- Divides a welding wire feeder's case into a wire side, behind the door, and an electrical side. It carries the wire drive and gives the door's latch something to hook.
- Datum: front panel (x), case centre line (y, door side minus), underside (z). Sheet case, inside height 1.5 to 202.5.
- Wire drive: about 2.5 kg, at welding voltage, on an insulating plate against the wall at y −14. Four M4 screws at x 66 and 182, z 22 and 128.
- Its motor passes through: 68 × 76 mm with 14 mm corners, from x 71 to 139 and z 36 to 112. Behind the wall its barrel, 60 mm across, runs on to x 245 at z 90, with its near side at y −8. Keep at least 4 mm of air.
- Floor: two M5 screws at x 84 and 198, y −54.
- Roof: four M3 hinge screws at x 53, 87, 213 and 247, y −7.
- Latch: its hook drops to z 29 behind an edge near y −78, and lifts 5 mm to open.
- 300 a year.

Wall, floor fixing, roof fixing and latch keeper can all be had from one strip of sheet, so this is a 1.5 mm DC01 blank with three bends. It is 208 mm long, enough to reach all the hinge screws.

From the wall at y −14 the sheet turns under the wire drive as a floor, where the two M5 screws hold it. At y −78 it turns up as a lip to z 33. The latch hooks 4 mm below that edge and clears it by 1 mm when lifted. At the top a narrow flange lies under the roof, so the hinge screws also clamp the partition and tie roof to floor.

The motor is live, so its opening is 78 × 86 mm with 16 mm corners, 5 mm clear all round. The barrel passes 4.5 mm behind the sheet. The sheet is too thin to tap. Self-clinching nuts take the hinge's M3 and the insulating plate's M4 screws, and no one has to hold a nut behind the wall.

CAD program (build123d, mm):

```python
"""Feeder partition."""

from collections import namedtuple
from functools import cache
from build123d import *

SHOULDER_X, SHOULDER_Z = -165, 450
ARM_LENGTH = 600
ARM_LEAN = 14.5
FOREARM_DIP = 22
FEEDER_AT, FEEDER_TILT = (-89, 12, 264), 5
ARM = Pos(SHOULDER_X, 0, SHOULDER_Z) * Rot(0, -ARM_LEAN, 0)
ELBOW = ARM * Pos(0, 0, ARM_LENGTH) * Rot(0, ARM_LEAN - FOREARM_DIP, 0)
FEEDER = ELBOW * Pos(*FEEDER_AT) * Rot(0, FEEDER_TILT, 0)
PITCH = {2.5: 0.45, 3: 0.5, 4: 0.7, 5: 0.8, 6: 1, 8: 1.25, 10: 1.5, 12: 1, 16: 1.5, 20: 1.5, 30: 1.5}  # fine from M12 on, for sockets
CLEARANCE = {2.5: 2.9, 3: 3.4, 4: 4.5, 5: 5.5, 6: 6.6, 8: 9, 10: 11}
COUNTERBORE = {3: 6, 4: 8, 5: 10, 6: 11, 8: 15, 10: 18}
CLINCH = {3: (4.2, 6.3, 1.5), 4: (5.4, 7.9, 2)}  # self-clinching nuts: hole, body, height
AXES = {"X": Vector(1, 0, 0), "Y": Vector(0, 1, 0), "Z": Vector(0, 0, 1)}
PLANES = {"X": Plane.YZ, "Y": Plane.XZ, "Z": Plane.XY}
CUT = Mode.SUBTRACT
Round = namedtuple("Round", "d u v", defaults=(0, 0))
Bore = namedtuple("Bore", "at way d depth thread through counterbore sink ream", defaults=(0, False, None, 0, False))
Screws = namedtuple("Screws", "name frame standard m length grip side head spots")  # head: height of the face under the heads


def way(side):
    return AXES[side[1]] * (1 if side[0] == "+" else -1)


def spot(axis, u, v, height):
    return Vector(*{"X": (height, u, v), "Y": (u, height, v), "Z": (u, v, height)}[axis])


def grid(us, vs):
    return [(u, v) for u in us for v in vs]


def box(u0, u1, v0, v1, r=0):
    return [(u0, v0, r), (u1, v0, r), (u1, v1, r), (u0, v1, r)]


def sketch(shape):
    """A face, a Round, or an outline of corners (u, v, radius)."""
    if isinstance(shape, Face):
        return shape
    with BuildSketch(mode=Mode.PRIVATE) as face:
        if isinstance(shape, Round):
            with Locations((shape.u, shape.v)):
                Circle(shape.d / 2)
        else:
            turn = sum(a[0] * b[1] - a[1] * b[0] for a, b in zip(shape, shape[1:] + shape[:1]))
            Polygon(*[c[:2] for c in (shape if turn > 0 else shape[::-1])], align=None)
            for u, v, radius in (c for c in shape if len(c) > 2 and c[2]):
                fillet(face.vertices().sort_by_distance((u, v, 0))[0], radius)
    return face.sketch.face()


def laid(axis, shape, height):
    return sketch(shape).moved(Pos(AXES[axis] * height) * Location(PLANES[axis]))


def pad(axis, shape, start, end, mode=Mode.ADD):
    """A straight extrusion between two heights."""
    return extrude(laid(axis, shape, start), end - start, dir=AXES[axis], mode=mode)


def tap_drill(m):
    return round(m - PITCH[m] + 0.001, 1)


def drilled(bores):
    """Clearance, reamed and tapped holes; threads stand at their major diameter."""
    tools = []
    for b in bores:
        r, core = b.d / 2, (tap_drill(b.d) if b.thread else b.d) / 2
        mouth = [(0, -b.counterbore[1]), (b.counterbore[0] / 2, -b.counterbore[1]), (b.counterbore[0] / 2, 0), (r, 0)] if b.counterbore else [(0, 0), (b.sink / 2, 0), (r, b.sink / 2 - r)] if b.sink else [(0, 0), (r, 0)]
        end = [(r, b.depth), (0, b.depth)] if b.through else [*([(r, b.thread), (core, b.thread)] if b.thread else []), (core, b.depth), (0, b.depth + 0.6 * core)]
        tools.append(Solid.revolve(laid("Y", mouth + end, 0), 360, Axis.Z).moved(Location(Plane(b.at, z_dir=b.way))))
    add(tools, mode=CUT)


def holes(side, spots, height, d, depth, **kind):
    return [Bore(spot(side[1], u, v, height), -way(side), d, depth, **kind) for u, v in spots]


def under_head(s, depth):
    return s.head - depth * (1 if s.side[0] == "+" else -1)


def clearance(s, deep=0, start=0, depth=None):
    """The holes through which a set of screws passes."""
    head = {"counterbore": (COUNTERBORE[s.m], deep)} if deep else {"sink": round(2.24 * s.m + 0.1, 1)} if s.standard == "ISO10642" and not start else {}
    return holes(s.side, s.spots, under_head(s, start), CLEARANCE[s.m], depth or s.grip - start, through=True, **head)


def nut_holes(s, sheet, under=0):
    """The holes of the self-clinching nuts that a set of screws goes into; under: what else lies between."""
    return holes(s.side, s.spots, under_head(s, s.grip + under), CLINCH[s.m][0], sheet, through=True)


def folded(axis, path, thickness, radius, start, end):
    """Sheet along a path of sharp corners on one of its faces; the metal lies left of the path, and radius is the inside one of each bend."""
    ways = [Vector(b[0] - a[0], b[1] - a[1]).normalized() for a, b in zip(path, path[1:])]
    outer, inner = [], []
    for corner, a, b in zip(path, ways[:1] + ways, ways + ways[-1:]):
        turn, shift = a.cross(b).Z, Vector(-a.Y - b.Y, a.X + b.X) * (thickness / (1 + a.dot(b)))
        outer.append((*corner, 0 if abs(turn) < 1e-6 else radius + thickness * (turn > 0)))
        inner.append((corner[0] + shift.X, corner[1] + shift.Y, 0 if abs(turn) < 1e-6 else radius + thickness * (turn < 0)))
    pad(axis, outer + inner[::-1], start, end)


BUTTON = "ISO7380"
SUNK = "ISO10642"
CASE_HEIGHT = 204
CASE_SHEET = 1.5
CASE_BEND = 1.5
DOOR_EDGE = -20
PARTITION_Y, PARTITION_X, INSULATOR = -14, (46, 254), 6  # its face toward the door; the plate on it keeps the live wire drive off the case
WIRE_Z = 83
HINGE_X = (70, 230)
KEEPER_Y, KEEPER_TOP = -78, 33
RAIL_Y = (-54, 36)
HINGE_SPOTS = grid((-17, 17), (-13, 13))
HINGE_SCREWS = Screws("Hinge screw", FEEDER, SUNK, 3, 10, 5, "+Z", CASE_HEIGHT + 5, [(x + u, DOOR_EDGE + v) for x in HINGE_X for u, v in HINGE_SPOTS])
RAIL_UPPER_SCREWS = [Screws(name, FEEDER, BUTTON, 5, length, grip, "+Z", grip, grid((84, 198), (y,)))
                     for name, length, grip, y in (("Partition screw", 14, 2 * CASE_SHEET, RAIL_Y[0]), ("Rail upper screw", 12, CASE_SHEET, RAIL_Y[1]))]
ROLL_X = 105
ROLL_D = 30
FEED_AXIS_Z = WIRE_Z + 0.15 - ROLL_D / 2  # height of the motor's shaft, from which its opening is placed
PLATE_BACK = PARTITION_Y - INSULATOR
INSULATOR_X, INSULATOR_Z = (58, 190), (14, 136)
INSULATOR_SCREWS = Screws("Insulating plate screw", FEEDER, BUTTON, 4, 10, INSULATOR, "-Y", PLATE_BACK, grid((INSULATOR_X[0] + 8, INSULATOR_X[1] - 8), (INSULATOR_Z[0] + 8, INSULATOR_Z[1] - 8)))
ROOF_HOLES = nut_holes(HINGE_SCREWS, CASE_SHEET, CASE_SHEET)[1::2]
PARTITION_HOLES = ROOF_HOLES + nut_holes(INSULATOR_SCREWS, CASE_SHEET)


@cache
def make_feeder_partition():
    with BuildPart() as partition:
        back, top = PARTITION_Y + CASE_SHEET, CASE_HEIGHT - 2 * CASE_SHEET
        folded("X", [(KEEPER_Y, KEEPER_TOP), (KEEPER_Y, CASE_SHEET), (back, CASE_SHEET), (back, top), (back + 14, top)], CASE_SHEET, CASE_BEND, *PARTITION_X)
        pad("Y", box(ROLL_X - 39, ROLL_X + 39, FEED_AXIS_Z - 37, FEED_AXIS_Z + 49, 16), PARTITION_Y, back, CUT)  # 5 clear of the motor
        drilled(clearance(RAIL_UPPER_SCREWS[0], depth=CASE_SHEET) + PARTITION_HOLES)
    return partition.part


result = make_feeder_partition()
```
